Please design the insulating body of a sealed vacuum capacitor. It keeps the two terminals apart, carries the vessel's wall between them and must never leak.

The terminals' copper feet sit on its two end faces, which are 55 mm apart. Each foot touches in a flat ring from 55.2 to 60 mm diameter and is brazed there at 780 °C. Inside, an electrode of 48 mm diameter moves along the axis and needs at least 1.5 mm of free space all round. The outside may be up to 65 mm across.

Between the ends there is 7.5 kV peak at 13.56 MHz in service, and 10.5 kV in test. There is vacuum inside, 1 bar outside, and a bake near 450 °C during pumping. The surface reaches 125 °C in use and gets wiped clean with alcohol. Yearly need: 3,000.

RF voltage, a 780 °C braze and a lasting vacuum together point to alumina. A plain tube with an even wall is pressed isostatically and fired, so it shrinks evenly. Then the ends are ground flat, the outside is glazed so that it wipes clean, and the end faces are metallised for the braze.

The bore is 52 mm, which leaves 2 mm round the moving electrode. The outside is 62 mm. With 0.5 mm chamfers on all four edges, each end keeps a flat from 53 to 61 mm, so the 55.2 to 60 mm foot lies fully on it. The chamfers also protect the edges from chipping.

The 5 mm wall hardly notices the air pressure: 0.1 MPa × 31 / 5 = 0.6 MPa. Along the outside, 10.5 kV over 55 mm is 0.19 kV/mm.

CAD program (FreeCAD, mm):

```python
"""Envelope."""

import FreeCAD as App
import Part
from FreeCAD import Vector

ENVELOPE_D, ENVELOPE_L = 62, 55
ENVELOPE_BORE, ENVELOPE_CHAMFER = 52, 0.5


def rod(d, z0, z1):
    """A cylinder on the z axis."""
    return Part.makeCylinder(d / 2, z1 - z0, Vector(0, 0, z0))


envelope = rod(ENVELOPE_D, 0, ENVELOPE_L).cut(rod(ENVELOPE_BORE, 0, ENVELOPE_L))
rims = [e for e in envelope.Edges if isinstance(e.Curve, Part.Circle)]
envelope = envelope.makeChamfer(ENVELOPE_CHAMFER, rims)

result = envelope
Part.show(result)
```
